When a mobile robot backs onto its dock, two sprung contacts press on a plastic block at its rear. This part holds the block up. Heights are from the deck that it stands on.

- Block: its flat back is upright and has two M5 threads, one above the other, 16 mm apart and centred 65 high. The block is 32 mm high, centred on them.
- Deck: two M5 threads, 20 mm apart, 16 mm ahead of the block's back.
- Cable lugs on the block's back leave 46 mm of width between them.
- The battery's case stands 27 mm ahead of the block's back.
- Load: 100 N forward at the block's mid-height, at every docking, with less than 0.5 mm of give.
- It comes off with the block for a battery change.
- 300 a year.

An upright face on a level deck is an angle, so one bend in a laser-cut strip makes it. The strip is 4.76 mm S235, 36 mm wide, which passes between the cable lugs.

100 N at 65 mm gives 6.5 N m. On 136 mm³ that is 48 MPa, and the upright gives about 0.14 mm. The foot adds about 0.1 mm.

The foot points forward, away from the dock, so a docking push presses its toe onto the deck. It is 25 mm long and stops 2 mm short of the battery. Its holes lie 16 mm from the block's face, which keeps the screw heads off the 5 mm inside bend. They begin only 3.5 mm from that bend, which would pull them oval if they were cut with the strip, so they are drilled after bending.

The upright is 81 mm high, level with the block's top edge, so it backs the block's full height. All four holes are 5.5 mm, and the bracket is zinc plated. Two screws in the foot release bracket and block together.

The part in FreeCAD (millimetres):

```python
"""Charge bracket."""

import math
import FreeCAD as App
import Part
from FreeCAD import Vector

PLATE = 9.53
PLATE_6 = 6.35
PLATE_5 = 4.76
CASTER_H = 98
DECK_T = PLATE_6
DECK_Z = CASTER_H + PLATE
DECK_TOP = DECK_Z + DECK_T
CHARGE_Z = 179
CHARGE_BLOCK = (110, 32, 46)
CLEAR = {3: 3.4, 4: 4.5, 5: 5.5, 6: 6.6, 8: 9}


def grid(dx, dy, z=0, x=0, y=0):
    """Two or four points about (x, y)."""
    return [Vector(x + i * dx / 2, y + j * dy / 2, z) for i in ((-1, 1) if dx else (0,)) for j in ((-1, 1) if dy else (0,))]


def folded(length, height, t, r, width):
    """A strip with one bend, centred on y = 0."""
    y = -width / 2
    bend = r + t  # the underside's radius; both arcs share their centre

    def arc(radius, start, end):
        points = []
        for angle in (start, (start + end) / 2, end):
            a = math.radians(angle)
            points.append(Vector(-bend + radius * math.cos(a), y, bend + radius * math.sin(a)))
        return Part.Arc(*points).toShape()

    section = Part.Wire([
        Part.makeLine(Vector(-length, y, 0), Vector(-bend, y, 0)),
        arc(bend, -90, 0),
        Part.makeLine(Vector(0, y, bend), Vector(0, y, height)),
        Part.makeLine(Vector(0, y, height), Vector(-t, y, height)),
        Part.makeLine(Vector(-t, y, height), Vector(-t, y, bend)),
        arc(r, 0, -90),
        Part.makeLine(Vector(-bend, y, t), Vector(-length, y, t)),
        Part.makeLine(Vector(-length, y, t), Vector(-length, y, 0)),
    ])
    return Part.Face(section).extrude(Vector(0, width, 0))


CHARGE_FOOT_SCREWS = grid(0, 20, x=-16)
CHARGE_SEAT = CHARGE_Z - DECK_TOP
CHARGE_SCREWS = grid(0, 16)

bracket = folded(25, CHARGE_SEAT + CHARGE_BLOCK[1] / 2, PLATE_5, 5, 36)

holes = [Part.makeCylinder(CLEAR[5] / 2, PLATE_5 + 1, Vector(at.x, at.y, -0.5)) for at in CHARGE_FOOT_SCREWS]
holes += [
    Part.makeCylinder(CLEAR[5] / 2, PLATE_5 + 1, Vector(0.5, at.x, CHARGE_SEAT + at.y), Vector(-1, 0, 0))
    for at in CHARGE_SCREWS
]

result = bracket.cut(holes)
Part.show(result)
```
